An air cylinder's aluminium piston must not touch its hard anodised bore. This ring keeps them apart.

- The bore is 63 mm; the piston body is 62.2 mm.
- The ring sits in a groove 5 mm wide with a 60 mm bottom, and goes on over the piston body.
- The rod's bush is 10 mm long with at least 0.05 mm of play. At full stroke its front edge is 22.7 mm ahead of the groove's middle. The ring must meet the bore before the rod cocks in the bush.
- Side load is light, since the load has its own guides.
- Speed is up to 500 mm/s, greased once for life, at 5 to 60 °C.
- 20,000 a year.

Acetal slides well on an anodised bore with a single greasing, and at this volume a moulded ring needs no machining. It is split so that it can open over the 62.2 mm body and close in its groove.

The outside is 62.92 mm, which leaves 0.08 mm of play. With 0.05 mm at the bush, the piston tilts (0.04 + 0.025) / 22.7 = 0.003 before the ring bears. The rod would cock at 0.05 / 10 = 0.005, so the ring takes the load first.

The split is 3 mm wide. Warming by 40 °C lengthens the ring by roughly 0.9 mm, so the ends stay apart. A width of 4.8 mm leaves 0.2 mm in the groove, and the ring can't bind there.

The part in build123d (millimetres):

```python
"""Wear ring. A split band that hugs its groove and carries the piston in the bore."""

from build123d import *

BORE = 63
WEAR_GROOVE = (6.5, 5, 60)                      # the piston's groove: start along the piston (not used here), width, bottom diameter
WEAR_PLAY, WEAR_END_PLAY, WEAR_GAP = 0.08, 0.2, 3       # the ring meets the bore before the rod can cock in its bush


def half_section(*corners):
    """The face to revolve about z, from (diameter, z) corners."""
    with BuildSketch(Plane.XZ) as section:
        with BuildLine():
            Polyline(*[(d / 2, z) for d, z in corners], close=True)
        make_face()
    return section.sketch


def band(inner, outer, start, width):
    """The half section of a plain ring or groove."""
    return half_section((inner, start), (outer, start), (outer, start + width), (inner, start + width))


_, width, bottom = WEAR_GROOVE
with BuildPart() as ring:
    revolve(band(bottom, BORE - WEAR_PLAY, 0, width - WEAR_END_PLAY), Axis.Z)
    Box(WEAR_GAP, BORE, width, align=(Align.CENTER, Align.MIN, Align.MIN), mode=Mode.SUBTRACT)

result = ring.part
```
